Cooling air in a rack switch would rather slip under the circuit board than pass the heat sinks above it. This part restricts the lower path without closing it, since transceivers hang under the board further forward. Datum: floor centre, 80 mm behind the port face; y runs rearward against the air flow, z up.

- The board's underside is at z = 14.8, from x = −144 to 133.
- Leave a slot of 4 to 6 mm under the board.
- A film wall beside the mains supply stands at x = 139.
- Standoffs under the board stand at y = −12 and y = 32.
- The air's pressure is at most 130 Pa.
- It must not short or scratch the board if it is pushed upward, and it must resist flame.
- 20,000 a year.

At 130 Pa a wall 10 mm high and 281 long sees less than 0.4 N, so a strip of film is enough. Sheet metal would do the job too, but close under a live board I prefer an insulator: flame-retardant polycarbonate, 0.5 mm thick.

The section is a plain L. The wall is 10 high and leaves a 4.8 mm slot under the board for the transceivers' air. The foot runs 12 rearward and is glued to the floor, clear of both rows of standoffs.

In length it spans from the board's left edge at x = −144 to x = 137. That covers the board's whole width and stops 2 mm short of the supply's film wall, so the two never have to be fitted to each other.

A steel-rule die cuts the strip, and it is folded hot to an inside radius of 1.

The part in FreeCAD (millimetres):

```python
"""Floor air baffle."""

import math

import FreeCAD as App
import Part
from FreeCAD import Vector

BOARD_LEFT = -144
FILM_T = 0.5
BAFFLE_X = (-210, 137)
BAFFLE_FOOT = 12
FILM_R = 1
FLOOR_BAFFLE = ((BOARD_LEFT, BAFFLE_X[1]), 10)  # leaves a slot under the board for the lower cages


def make_baffle(span, height):
    """A wall of film across the case, on a foot with a sticky back."""
    x = span[0]
    bend_y = FILM_T / 2 + FILM_R
    bend_z = FILM_T + FILM_R

    def line(start, end):
        return Part.LineSegment(Vector(x, *start), Vector(x, *end)).toShape()

    def bend(start, end, radius):
        d = radius * math.sqrt(0.5)
        middle = Vector(x, bend_y - d, bend_z - d)
        return Part.Arc(Vector(x, *start), middle, Vector(x, *end)).toShape()

    profile = Part.Wire([
        line((BAFFLE_FOOT, 0), (bend_y, 0)),
        bend((bend_y, 0), (-FILM_T / 2, bend_z), FILM_R + FILM_T),
        line((-FILM_T / 2, bend_z), (-FILM_T / 2, height)),
        line((-FILM_T / 2, height), (FILM_T / 2, height)),
        line((FILM_T / 2, height), (FILM_T / 2, bend_z)),
        bend((FILM_T / 2, bend_z), (bend_y, FILM_T), FILM_R),
        line((bend_y, FILM_T), (BAFFLE_FOOT, FILM_T)),
        line((BAFFLE_FOOT, FILM_T), (BAFFLE_FOOT, 0)),
    ])
    return Part.Face(profile).extrude(Vector(span[1] - span[0], 0, 0))


result = make_baffle(*FLOOR_BAFFLE)
Part.show(result)
```
